- Keeps dust and knocks off a pair of small rocket nozzles until the day of launch, then is pulled off by hand.
- Datum: the plane of both mouths. Each mouth is 36 mm across outside, and their centres are 64 mm apart.
- Screw heads stand 51 mm behind the mouths, beside the nozzles. Nothing may press on them.
- A bought foam strip, 3 mm thick and 10 mm wide, lines the inside at the mouths. It grips when squeezed by a third.
- One cap covers both nozzles and can't be allowed to scratch them.
- Indoors, in clean halls; no flight loads.
- Four pairs a craft, one craft a year.

Four caps don't pay for a mould, so they are sintered from PA12 powder, which is tough and takes thin walls.

The shape follows the two mouths: a slot with round ends, offset 2 mm from the nozzles. That gap squeezes the 3 mm foam by a third, so only foam touches the nozzles' sides. The crown rests on their rims, and nylon is much softer than metal. Inside, the cap measures 104 x 40 mm. A 2 mm wall makes it 108 x 44 mm outside.

The skirt is 50 mm deep. It covers nearly the whole length of the nozzles and stops 1 mm short of the screw heads. A 2 mm crown closes the end, so the cap is 52 mm high. It is printed crown down, and the loose powder supports it.

The part in build123d (millimetres):

```python
"""Thruster cap. A push-on protector for a mouth that lies on z = 0."""

from build123d import *

THRUSTER_AT = 32
FOAM_ROOM = 2
BAFFLE_SIZES = {"Box baffle": (130, 100, 110), "Wide baffle": (100, 0, 90), "Slim baffle": (60, 0, 150)}  # long or across, wide, high
CAPS = {"Thruster": (50, 2), "Sensor": (62, 3), **dict.fromkeys(BAFFLE_SIZES, (15, 2))}  # skirt and wall


def disc(r):
    return Face(Wire.make_circle(r))


def baffle_face(name, grow=0):
    long, wide, _ = BAFFLE_SIZES[name]
    return Face.make_rect(long + 2 * grow, wide + 2 * grow) if wide else disc(long / 2 + grow)


def mouth_of(name):
    if name == "Thruster":
        with BuildSketch() as both:
            SlotCenterToCenter(2 * THRUSTER_AT, 36)
        return both.face()
    return disc(SENSOR_HEAD_R) if name == "Sensor" else baffle_face(name)


SENSOR_HEAD_R = 100
name = "Thruster"

skirt, wall = CAPS[name]
with BuildPart() as lid:
    with BuildSketch(Plane.XY.offset(-skirt)):
        offset(mouth_of(name), FOAM_ROOM + wall)
    extrude(amount=skirt + wall)
    with BuildSketch():
        offset(mouth_of(name), FOAM_ROOM)
    extrude(amount=-skirt, mode=Mode.SUBTRACT)

result = lid.part
```
